A generator's power unit, about 100 kg, rides on a cradle with two long side members. Design the one on the starter side.

Measure x from the alternator-end mount stud, y outward from the crank line, and z from the plane under the engine's feet. The second stud is at x 591; both are at y 122. Mount brackets are welded across the member's ends at x 34 and 557, with faces covering y 88 to 156. The engine's feet reach y 128 and take M10 bolts at x 400 and 490, y 108. On the z 0 plane lie two cross members, x 45–91 and 295–341, ending at y 108. Two posts stand on it at x 40–80 and 170–210, y 116–136. All are welded on.

The member carries half the unit, with jolts of three times its weight. The base's floor is at z −34. 3,000 a year.

The feet, cross members and posts all want one flat seat, and the span between studs is 591 mm, so I use an angle: a flat to stand things on and an upright for stiffness. It is 4 mm S235, laser-cut, folded once and powder-coated after the cradle is welded.

The flat runs from y 88 to 150. That gives the cross members 20 mm of overlap for their welds and leaves room outside the posts. The upright stands at the outer edge, clear of the engine's feet, and rises 31 mm above the seat.

Half the unit is 490 N. If it all hung at mid-span, the moment would be 490 × 591 / 4 = 72 N·m. The section through a bolt hole has a modulus of about 1,280 mm³, so the stress is 57 MPa, or 170 MPa in a threefold jolt, against a yield of 235. The two engine holes are 11 mm, for M10.

The model, in FreeCAD:

```python
"""Back rail, on the starter side. The brief's datum is at x -290, y 25, z 204 here; the axes point the same way."""

import math

import FreeCAD as App
import Part
from FreeCAD import Vector

SWIVEL_X = -276
FIXED_X = 315
CRANK_X, CRANK_Y = 55, 25  # engine's flange face, and its crank
MOUNT_SHIFT, MOUNT_REACH = -14, 34  # a mount's stud from SWIVEL_X or FIXED_X, and from the end of a rail
MOUNT_X = (SWIVEL_X + MOUNT_SHIFT, FIXED_X + MOUNT_SHIFT)
RAIL_T = 4
RAIL_IN = 88
RAIL_OUT = 150
RAIL_H = 35
RAIL_TOP = 204
RAIL_X = (MOUNT_X[0] + MOUNT_REACH, MOUNT_X[1] - MOUNT_REACH)
ENGINE_FEET = (55, 145)
ENGINE_FEET_Y = 108
CLEAR = {4: 4.5, 5: 5.5, 6: 6.6, 8: 9, 10: 11}  # clearance holes


def point(y, z):
    """Point on the rail's end, from the crank and the rail's top."""
    return Vector(RAIL_X[0], CRANK_Y + y, RAIL_TOP + z)


def bend(r):
    """Point halfway round the bend, at radius r."""
    return point(RAIL_OUT - 2 * RAIL_T + r * math.sqrt(0.5), RAIL_T - r * math.sqrt(0.5))


# Bent sheet, inside radius RAIL_T
p1 = point(RAIL_IN, -RAIL_T)
p2 = point(RAIL_OUT - 2 * RAIL_T, -RAIL_T)
p3 = point(RAIL_OUT, RAIL_T)
p4 = point(RAIL_OUT, RAIL_H - RAIL_T)
p5 = point(RAIL_OUT - RAIL_T, RAIL_H - RAIL_T)
p6 = point(RAIL_OUT - RAIL_T, RAIL_T)
p7 = point(RAIL_OUT - 2 * RAIL_T, 0)
p8 = point(RAIL_IN, 0)
profile = Part.Wire([
    Part.LineSegment(p1, p2).toShape(),
    Part.Arc(p2, bend(2 * RAIL_T), p3).toShape(),
    Part.LineSegment(p3, p4).toShape(),
    Part.LineSegment(p4, p5).toShape(),
    Part.LineSegment(p5, p6).toShape(),
    Part.Arc(p6, bend(RAIL_T), p7).toShape(),
    Part.LineSegment(p7, p8).toShape(),
    Part.LineSegment(p8, p1).toShape(),
])
rail = Part.Face(profile).extrude(Vector(RAIL_X[1] - RAIL_X[0], 0, 0))

# Holes for the engine's feet
holes = [
    Part.makeCylinder(
        CLEAR[10] / 2,
        3 * RAIL_T,
        Vector(CRANK_X + x, CRANK_Y + ENGINE_FEET_Y, RAIL_TOP - 2 * RAIL_T),
    )
    for x in ENGINE_FEET
]

result = rail.cut(holes)
Part.show(result)
```
